- Half of a robot thumb's first segment; it locates the pins for both halves. Origin on the knuckle axis; depth d from the parting plane, y to the back, z to the tip.
- Pins: 2.5 mm at (y, z) = (0, 0), to d = 7.5; 2.5 mm at (0, 38), to 6; 2 mm at (−8.09, −3.95), to 3.
- A link, to d = 1, pulls the 2 mm pin with up to 345 N, shared by both halves. That end enters a pocket reaching d = 3.55.
- Thumb base: tongue of radius 6.2, to d = 5.25; its stop, at y = 4 to 9, meets the back wall's end at z = 7.6, 2° past open. Thumb tip: barrel of radius 5.85, to 5.2; its bushes end at 4.15.
- Inside: a strut to d = 0.75, and a 3.2 mm spring at d = 2.65, hooked on a 2 × 6 pin at (−0.10, 9.86).
- Rubber pad in front, with a key 2.8 wide, 1.2 deep, z = 13.8 to 20.7.
- Swings 42°; dry, indoors.
- 300 a year.

This half sets the geometry, so both hinge pins sit in on-size 2.5 mm seats, placed within 0.02 mm in one set-up. The seats are blind, and the second half traps the pins.

The link's pull is the main load. The front wall runs on round the tongue and ends in a narrow crank, 3.25 mm deep from the parting plane, so it enters the base's pocket. The 2 mm pin is pressed in there. Half the pull over its seat is 173 N / (2 × 1.45 mm) = 60 MPa, which 7075-T6 carries easily.

It is milled from solid in two set-ups. A channel 4.4 mm deep holds strut and spring, with a 1.3 mm front wall. The back wall is 1.9 to 1.4 mm at the parting plane, and the round back thins it to 0.9 mm at the channel's floor. The spring's pin has its own blind hole in that floor. The channel's front corner at z = 4 has a 1.6 mm radius, since no end mill can cut a sharp one; the radius touches nothing.

Two bosses hold M1.6 threads, 5.3 mm deep, for joining the halves. The open outer end clears the tip's barrel, and an opening in front takes the pad's key.

The model, in CadQuery:

```python
"""Thumb shell. It lies on the side of negative x: the depth d from the parting plane is -x."""

import math
import cadquery as cq

HINGE_D, LINK_PIN_D = 2.5, 2
PIN_SEAT, EYE_LEAD_IN = LINK_PIN_D - 0.01, 0.2  # a link pin is pressed into its seat
ROOT_PIN_L = 15
TIP_PIN_L = 12
BARREL_W, THRUST_FACE, THRUST_D = 10.4, 4.15, 4.6
SIDE_PLAY = 0.15
TIP_ROOM, EDGE_R = 6.9, 1
PALM_WALL, SCREW_BOSS_R, CHANNEL, PIN_END_PLAY = 1.3, 2, 4.4, 0.05
EYE_R = 2
CRANK_BOSS = 2.45
PAD_KEY = (3, 13.5, 21)  # width, from, to
SPRING_SPAN, SPRING_X = 25.5, -2.65  # span between the pins' axes
SPRING_PIN_L, SPRING_PIN_HEAD, SPRING_PIN_NECK = 6, 0.8, 0.8  # DIN 1469


def polar(radius, degrees, about=(0, 0)):
    return about[0] + radius * math.cos(math.radians(degrees)), about[1] + radius * math.sin(math.radians(degrees))


LEVER = polar(4.5, -40)  # the pin in each tip that strut and spring pull on
JOINT, ROOT_R, TIP_R, HEEL = (0, 38), 8.2, 6, (1.2, 4.5, 8.8)
ROOT_W, TIP_W, BACK_R = 17.4, 14.6, (8.8, 3.9)
FORK = BARREL_W / 2 + SIDE_PLAY + 0.05
CRANK, LINK_T, SPRING_WAY = polar(9, 206), 2, 262
BACK_WALL, WALL = (2.2, 1.2), (7.6, 32.2)
SCREWS = [(-4.5, 23.8), (4.3, 9.8)]
TONGUE_R = 6.2
CRANK_W = 6.5
LEAD_IN, CORNER_R = 0.3, 1.6  # chamfer of a seat; inside corner for a 3 mm cutter
SCREW_D, SCREW_PITCH, HALF_THREAD = 1.6, 0.35, 5.3
LINK_FACE = LINK_T / 2 + SIDE_PLAY
SPRING_PIN_FOOT = SPRING_X + SPRING_PIN_NECK / 2 + SPRING_PIN_HEAD - SPRING_PIN_L


def belt(*wheels):
    """The outline of a belt round circles (y, z, radius), taken anticlockwise; radius 0 is a corner, a negative one a hollow."""
    pairs = list(zip(wheels, wheels[1:] + wheels[:1]))
    normals = [math.degrees(math.atan2(b[1] - a[1], b[0] - a[0]) - math.acos((a[2] - b[2]) / math.dist(a[:2], b[:2]))) for a, b in pairs]
    path = cq.Workplane("YZ").moveTo(*polar(wheels[0][2], normals[-1], wheels[0]))
    for k, (a, b) in enumerate(pairs):
        if a[2]:
            sweep = (normals[k] - normals[k - 1]) % 360 - 360 * (a[2] < 0)
            path = path.threePointArc(polar(a[2], normals[k - 1] + sweep / 2, a), polar(a[2], normals[k], a))
        path = path.lineTo(*polar(b[2], normals[k], b))
    return path.close()


def block(depth, y0, y1, z0, z1):
    return cq.Workplane("XY").box(depth, y1 - y0, z1 - z0, centered=False).translate((0, y0, z0))


def disc(x0, x1, at, radius):
    return cq.Workplane("YZ", origin=(x0, *at)).circle(radius).extrude(x1 - x0)


def lead_in(x, at, diameter, size=LEAD_IN):
    return cq.Solid.makeCone(diameter / 2 + size, diameter / 2 - 0.1, size + 0.1, cq.Vector(x, *at), cq.Vector(-1, 0, 0))


def flank(z):
    """Half the width of a proximal segment."""
    return (ROOT_W + (TIP_W - ROOT_W) * z / JOINT[1]) / 2


def face_line(back):
    """y as a function of z along the segment's palm face or its back."""
    root, tip = HEEL if back else (0, 0, ROOT_R), (*JOINT, TIP_R)
    normal = math.atan2(tip[1] - root[1], tip[0] - root[0]) + (-1 if back else 1) * math.acos((root[2] - tip[2]) / math.dist(root[:2], tip[:2]))
    return lambda z: root[0] + (root[2] - (z - root[1]) * math.sin(normal)) / math.cos(normal)


palm, back = face_line(False), face_line(True)


def section(z, radius):
    """The segment's cross-section at z, with its round back."""
    x, y = flank(z) + 0.04, back(z) + 0.04
    return (
        cq.Workplane("XY", origin=(0, 0, z))
        .moveTo(-1, -20)
        .lineTo(x, -20)
        .lineTo(x, y - radius)
        .threePointArc(polar(radius, 45, (x - radius, y - radius)), (x - radius, y))
        .lineTo(-1, y)
        .close()
        .val()
    )


def segment_blank():
    """One solid half of a proximal segment: tapered, with rounded edges and a round back."""
    taper = (
        cq.Workplane("XZ")
        .polyline([(-1, -20), (flank(-20), -20), (flank(60), 60), (-1, 60)])
        .close()
        .extrude(30, both=True)
    )
    return (
        belt((0, 0, ROOT_R), HEEL, (*JOINT, TIP_R))
        .extrude(ROOT_W)
        .intersect(taper)
        .faces(">X")
        .edges()
        .fillet(EDGE_R)
        .intersect(cq.Workplane(obj=cq.Solid.makeLoft([section(-12, BACK_R[0]), section(50, BACK_R[1])], True)))
    )


def hollow():
    """The channel inside a segment, between its palm wall and its back wall, round the screws' bosses."""
    start, end, (root_wall, end_wall) = 4, JOINT[1], BACK_WALL

    def side(wall, inward):
        wheels, reach = [(wall(start + CORNER_R) + inward * CORNER_R, start + CORNER_R, CORNER_R)], SCREW_BOSS_R + CORNER_R + 0.1
        for y, z in sorted((at for at in SCREWS if at[0] * inward < 0), key=lambda at: at[1]):
            before, after = ((wall(z + step) + inward * CORNER_R, z + step, CORNER_R) for step in (-reach, reach))
            wheels += [before, (y, z, -SCREW_BOSS_R), after]
        return wheels + [(wall(end), end, 0)]

    return belt(
        *side(lambda z: back(z) - root_wall - (end_wall - root_wall) * (z - start) / (end - start), -1),
        *side(lambda z: palm(z) + PALM_WALL, 1)[::-1],
    )


# The palm wall runs on round the base's tongue, and ends in the crank.
half = (
    segment_blank()
    .union(belt((0, 0, ROOT_R - 0.2), (*CRANK, CRANK_BOSS + 0.05)).extrude(CRANK_W / 2))
    .cut(
        belt(
            (14, -14, 0), (14, WALL[0], 0), (2, WALL[0] - CORNER_R, CORNER_R), (0, 0, TONGUE_R + 0.3),
            (*CRANK, -CRANK_BOSS), (-14, 0, 0), (-14, -14, 0),
        ).extrude(FORK)
    )
    .cut(hollow().extrude(CHANNEL))
    .cut(block(LINK_FACE, -14, 0, -12, CRANK[1] + EYE_R + 0.7))
)

# Opens the segment's end for the next one, and sinks the pad's key.
half = (
    half.cut(disc(0, BARREL_W / 2 + SIDE_PLAY, JOINT, TIP_ROOM))
    .cut(block(BARREL_W / 2 + SIDE_PLAY, -15, 15, WALL[1], 50))
    .union(disc(THRUST_FACE + SIDE_PLAY, flank(JOINT[1]) - 1, JOINT, THRUST_D / 2))
    .cut(block(PAD_KEY[0] / 2, -15, palm(PAD_KEY[1]) + 1.9, *PAD_KEY[1:]))
)

piece = half.mirror("YZ")

# the shell holds the hinge pins
for face, at, length in ((FORK, (0, 0), ROOT_PIN_L), (THRUST_FACE + SIDE_PLAY, JOINT, TIP_PIN_L)):
    depth = length / 2 + PIN_END_PLAY
    piece = (
        piece.cut(disc(0, -depth, at, HINGE_D / 2))
        .cut(disc(0, -depth - 0.5, at, (HINGE_D - 0.1) / 2))
        .cut(lead_in(-face, at, HINGE_D))
    )

# the thumb's crank pin is pressed into the shell
piece = piece.cut(disc(0, -CRANK_W / 2 - 0.5, CRANK, PIN_SEAT / 2)).cut(lead_in(-LINK_FACE, CRANK, PIN_SEAT, EYE_LEAD_IN))

# blind threads, with their tap drill three pitches deeper
for at in SCREWS:
    piece = piece.cut(disc(0, -HALF_THREAD, at, SCREW_D / 2)).cut(
        disc(0, -HALF_THREAD - 3 * SCREW_PITCH, at, (SCREW_D - SCREW_PITCH) / 2)
    )

spring_pin = polar(SPRING_SPAN, SPRING_WAY, (JOINT[0] + LEVER[0], JOINT[1] + LEVER[1]))
piece = piece.cut(disc(0, SPRING_PIN_FOOT, spring_pin, LINK_PIN_D / 2)).cut(
    lead_in(-CHANNEL, spring_pin, LINK_PIN_D, EYE_LEAD_IN)
)

result = piece
```
